Please design the link that carries clamping oil from the housing of a rotary table into a brake cylinder's rear plate. Datum is the housing's face, counting toward the plate. The housing has a hole 8 H7, 5.2 deep. The plate's face stands at 6.13 and has a hole 8 H7 in line, 6.07 deep. Between them lie a bearing carrier and thin brake plates, each with an 8.2 hole there. Both 8 mm holes have 0.5 chamfers. The oil is at up to 34 bar, and a clamping stroke passes 6.3 cm³, which should take about half a second. The stack between must only go together one way round, and the plate must pull off without undoing a pipe joint. Oil also surrounds the joint. 160 a year.

A plain plug-in tube with an O-ring at each end does all of this: it seals, it pulls apart, and it acts as the pin that the carrier and plates must pass over.

I turn it from C45 bar, 7.97 across and 17 long. The two holes and the gap give 5.2 + 6.13 + 6.07 = 17.4, so it can't jam between their floors. Each groove is 2 wide and starts 1 from its end, which keeps both rings inside their holes wherever the tube floats. The groove floors are 5.7 across, so a 1.5 cord is squeezed to 1.15.

Before that squeeze a ring stands about 8.7 across, and the 8.2 holes of the carrier and brake plates would shave it. So the tube goes into the housing with that end's ring alone, then the stack goes on, and only then the plate's ring: its groove still stands at least 2.6 clear of the stack. In dismantling, this ring comes off before the stack does. If the tube comes away with the plate, its housing ring has been dragged through those holes: renew it, and put the tube back before the stack.

The bore is 3.3. At 6.3 cm³ in half a second the oil moves at about 1.5 m/s. Under the grooves 1.2 of wall remains, and 34 bar stresses it by less than 10 MPa.

The part in build123d (millimetres):

```python
"""Feed tube. Takes the oil from the housing to the rear plate. Carrier, clamp plates and rear plate pass over it one way round only.

z = 0 is its end in the housing, about 5 behind the housing's face, and z runs toward the plate."""

from build123d import *

SLIP = 0.03  # off a spigot's diameter
TUBE_ORING = (5.5, 1.5)
GROOVES = {1: (0.8, 1.5), 1.5: (1.15, 2), 2: (1.6, 2.7), 2.5: (2, 3)}  # room for an O-ring in a bore, by its cord: depth and width
FEED_D = 3.3
TUBE_D = 8
TUBE_L = 17
TUBE_LAND = 1


def outline(points, plane=Plane.XY, radius=0):
    """A closed sketch of straight lines."""
    with BuildSketch(plane) as sketch:
        with BuildLine():
            Polyline(*points, close=True)
        make_face()
        if radius:
            fillet(sketch.vertices(), radius)
    return sketch.sketch


def stepped(start, outside, inside=(), zero=0):
    """Half the section of a turned piece that begins at start: each step is (diameter, where it ends)."""

    def side(steps):
        begins = [start] + [end for _, end in steps]
        return [(d / 2, z - zero) for (d, end), begin in zip(steps, begins) for z in (begin, end)]

    return outline(side(outside) + side(inside or [(0, outside[-1][1])])[::-1], Plane.XZ)


def o_ring_groove(bore, ring, start):
    """The groove of an O-ring that seals in a bore, as (diameter, start, end)."""
    depth, width = GROOVES[ring[1]]
    return bore - 2 * depth, start, start + width


def grooved(diameter, groove, end):
    """The steps of a diameter with a groove in it."""
    floor, start, stop = groove
    return [(diameter, start), (floor, stop), (diameter, end)]


TUBE_GROOVES = [o_ring_groove(TUBE_D, TUBE_ORING, start) for start in (TUBE_LAND, TUBE_L - TUBE_LAND - GROOVES[TUBE_ORING[1]][1])]

with BuildPart() as tube:
    revolve(stepped(0, grooved(TUBE_D - SLIP, TUBE_GROOVES[0], TUBE_L)[:2] + grooved(TUBE_D - SLIP, TUBE_GROOVES[1], TUBE_L), [(FEED_D, TUBE_L)]), Axis.Z)

result = tube.part
```
